Two straps, each 20 mm wide, come down either side of the right calf and have to be joined behind the leg, so that together they pull up against the swell of the muscle. At the joint, 239 mm below the knee's axis, their middles are about 37 mm apart, one on each side of the back. They spread upward from there: the outer strap leans about 8 degrees off the leg's length, the inner one about 32. The leg is about 100 mm wide there, and its back stands some 13 mm further out at 120 mm higher up. The straps share 100 N and may pull unevenly. A steel ring lies over the joint, so it must stay flat. Five a year.

Without a tie between them the two straps would spread and slide up round the calf. A short crosspiece closes them into a sling, which the leg's own shape stops: the calf's back stands 13 mm further out above it.

I cut it from the same sort of webbing as the straps, polyester 20 mm wide and 1 mm thick. Even if one strap takes the full 100 N, that is 5 MPa. The piece is about 64 mm long. It covers the outer strap at full width, which gives a patch of about 20 by 20 mm to stitch. It doesn't quite cover the inner strap, which slants more: at the yoke's upper edge, that strap runs out past the yoke's end by some 7 mm. About 420 mm² of this crossing still lies under the yoke, no less than at the outer one, and the stitching keeps within it. It lies over the straps in one layer with no fold, which keeps it flat under the ring. The ends are hot-cut.

The model, in FreeCAD:

```python
"""Calf yoke. Closes both calf straps to a sling under the calf. z runs up the leg, and the knee's axis lies at z = 495."""

import math
import FreeCAD as App
import Part
from FreeCAD import Vector

LEFT, RIGHT = 1, -1  # the wearer faces -y
LEG_ROWS = [(110, 108, 186, -45, 43, 0, 2.1), (175, 105, 188, -42, 51, 0, 2.1), (240, 97, 192, -42, 60, 0, 2.1),
            (310, 79, 195, -46, 69, 0, 2.1), (375, 73, 196, -49, 75, 0, 2.1), (430, 69, 192, -52, 73, 0, 2.1),
            (480, 62, 183, -59, 68, 0, 2.1), (530, 53, 178, -71, 68, 0, 2.1), (580, 43, 177, -81, 73, 0, 2.1),
            (630, 30, 178, -89, 79, 0, 2.1), (680, 6, 180, -97, 83, 0, 2.1), (750, -38, 185, -108, 88, 0, 2.2),
            (815, -84, 185, -116, 101, 0, 2.2), (870, -126, 178, -118, 109, 0, 2.3), (930, -158, 164, -113, 104, 0, 2.3)]
NARROW = 20
THIN = 1
sind = lambda a: math.sin(math.radians(a))
cosd = lambda a: math.cos(math.radians(a))
unit = lambda v: v / v.Length


def sided(rows, side):
    return rows if side == LEFT else [(r[0], -r[2], -r[1], *r[3:]) for r in rows]


def row_at(rows, s):
    """The row at station s, on a curve that passes through the rows and never overshoots them."""
    k = min(max(sum(r[0] <= s for r in rows) - 1, 0), len(rows) - 2)
    rate = lambda i: [(q - p) / (rows[i + 1][0] - rows[i][0]) for p, q in zip(rows[i], rows[i + 1])]
    slope = lambda i: [2 * p * q / (p + q) if p * q > 0 else 0 for p, q in zip(rate(max(i - 1, 0)), rate(min(i, len(rows) - 2)))]
    h = rows[k + 1][0] - rows[k][0]
    t = (s - rows[k][0]) / h
    return [(1 + 2 * t) * (1 - t) ** 2 * a + t * (1 - t) ** 2 * h * p + t * t * (3 - 2 * t) * b + t * t * (t - 1) * h * q
            for a, b, p, q in zip(rows[k], rows[k + 1], slope(k), slope(k + 1))]


def skin(rows, s, angle, lift=0.0):
    """The point at station s, so many degrees round from the front (90: toward +x), lifted off the form."""
    _, x0, x1, y0, y1, mid, n = row_at(rows, s)
    u, v = sind(angle), -cosd(angle)
    r = (abs(u) ** n + abs(v) ** n) ** (-1 / n)
    point = Vector((x0 + x1) / 2 + (x1 - x0) / 2 * r * u, mid + r * v * (y1 - mid if v > 0 else mid - y0), s)
    return point + facing(rows, s, angle) * lift if lift else point


def facing(rows, s, angle):
    """The outward normal of the form."""
    return unit((skin(rows, s, angle + 0.5) - skin(rows, s, angle - 0.5)).cross(skin(rows, s + 1, angle) - skin(rows, s - 1, angle)))


def slant(axis, way):
    return axis.dot(way) / axis.cross(way).Length


def lying(rows, places, lift, thick):
    """The stops (point, outward normal) of a strap that touches a form at the places (station, angle)."""
    touch = lambda s, a: skin(rows, s, a, lift + thick / 2)
    stops = [(touch(*places[0]), facing(rows, *places[0]))]
    for a, b in zip(places, places[1:]):
        middle = [(p + q) / 2 for p, q in zip(a, b)]
        up, chord = facing(rows, *middle), (touch(*a) + touch(*b)) / 2
        stops.append((chord + up * (2 * (touch(*middle) - chord).dot(up)), facing(rows, *b)))
    return stops + [(touch(*places[-1]), stops[-1][1])]


def fold_lines(stops, width):
    """Flat webbing only bends, about straight lines: gives that line at each stop, and the way each leg's face looks."""
    legs = [b[0] - a[0] for a, b in zip(stops, stops[1:])]
    ways = [unit(leg) for leg in legs]
    ups = [unit(stops[0][1] - ways[0] * stops[0][1].dot(ways[0]))]
    axes = [ups[0].cross(ways[0])]
    for k in range(1, len(legs)):
        before, after, across = ways[k - 1], ways[k], ups[-1].cross(ways[k - 1])
        squared = 1 if k + 1 == len(legs) else 0.7  # the next fold may lean the same way
        choice = [across * cosd(skew) + before * sind(skew) for skew in range(-78, 79)]
        crowding = lambda axis: width * max(abs(slant(axis, before) - slant(axes[-1], before)) / legs[k - 1].Length,
                                            abs(slant(axis, after)) / legs[k].Length * squared)
        axis = max(choice, key=lambda axis: abs(unit(after.cross(axis)).dot(stops[k][1]))
                   - 0.0007 * crowding(axis) ** 2 - max(crowding(axis) - 1.2, 0))
        axes.append(axis * math.copysign(1, axis.dot(across)))
        ups.append(unit(after.cross(axes[-1])))
    return axes + [ups[-1].cross(ways[-1])], ups


def run_of(stops, width, thick):
    """Lays webbing along the stops: gives its stretches, each a list of ribs (at, across, up, half)."""
    legs = [b[0] - a[0] for a, b in zip(stops, stops[1:])]
    ways = [unit(leg) for leg in legs]
    axes, ups = fold_lines(stops, width)

    def room(k, end):
        """How far the fold at one end of leg k may reach along it."""
        free = legs[k].Length - width / 2 * abs(slant(axes[k], ways[k]) - slant(axes[k + 1], ways[k])) - 1.3 * thick
        other = 2 * k + 1 - end
        if other not in (0, len(legs)):
            free = free / 2
        return free / math.hypot(1, slant(axes[end], ways[k]))

    last = (stops[0][0], axes[0], ups[0], width / 2)
    stretches = []
    for k in range(1, len(legs)):
        axis, up = axes[k], ups[k - 1]
        turn = math.atan2(-ups[k].dot(axis.cross(up)), ups[k].dot(up)) or 1e-7
        back = min(room(k - 1, k), room(k, k))
        assert back > 0, f"folds cross at stop {k}"
        radius, ahead = back / abs(math.tan(turn / 2)), axis.cross(up)
        leans = [slant(axis, way) for way in ways[k - 1: k + 1]]
        start = stops[k][0] - (ahead + axis * leans[0]) * back
        ribs = []
        for t in (0, 0.25, 0.5, 0.75, 1):
            drift, lean = back * (leans[0] * (2 * t - t * t) + leans[1] * t * t), leans[0] * (1 - t) + leans[1] * t
            at = start + (ahead * math.sin(abs(turn) * t) + up * math.copysign(1 - math.cos(turn * t), turn)) * radius + axis * drift
            ribs.append((at, axis, up * math.cos(turn * t) - ahead * math.sin(turn * t), width / 2 * math.hypot(1, lean)))
        touching = (ribs[0][0] - last[0]).Length < 0.3 * thick
        stretches += [[last, *ribs[1:]]] if touching else [[last, ribs[0]], ribs]
        last = ribs[-1]
    stretches.append([last, (stops[-1][0], axes[-1], ups[-1], width / 2)])
    return stretches


def corners(rib):
    at, across, up, half = rib
    return [at + across * (half * i) + up * (thick / 2 * j) for i, j in ((-1, -1), (1, -1), (1, 1), (-1, 1))]


def spline(points):
    curve = Part.BSplineCurve()
    curve.interpolate(Points=list(points), Parameters=[float(i) for i in range(len(points))])
    return curve.toShape()


RIGHT_LEG = sided(LEG_ROWS, RIGHT)
OVER = THIN + 0.05  # the lift of a strap that crosses another
stops = lying(RIGHT_LEG, [(256, a) for a in (144, 167, 190, 213)], OVER + 0.25, THIN)
width = NARROW
thick = THIN

stretches = run_of(stops, width, thick)
faces = []
for rib in (stretches[0][0], stretches[-1][-1]):
    points = corners(rib)
    faces.append(Part.Face(Part.makePolygon(points + points[:1])))
for ribs in stretches:
    rails = [spline(points) for points in zip(*map(corners, ribs))]
    faces += [Part.makeRuledSurface(rails[k - 1], rails[k]) for k in range(4)]

result = Part.makeSolid(Part.makeShell(faces))
Part.show(result)
```
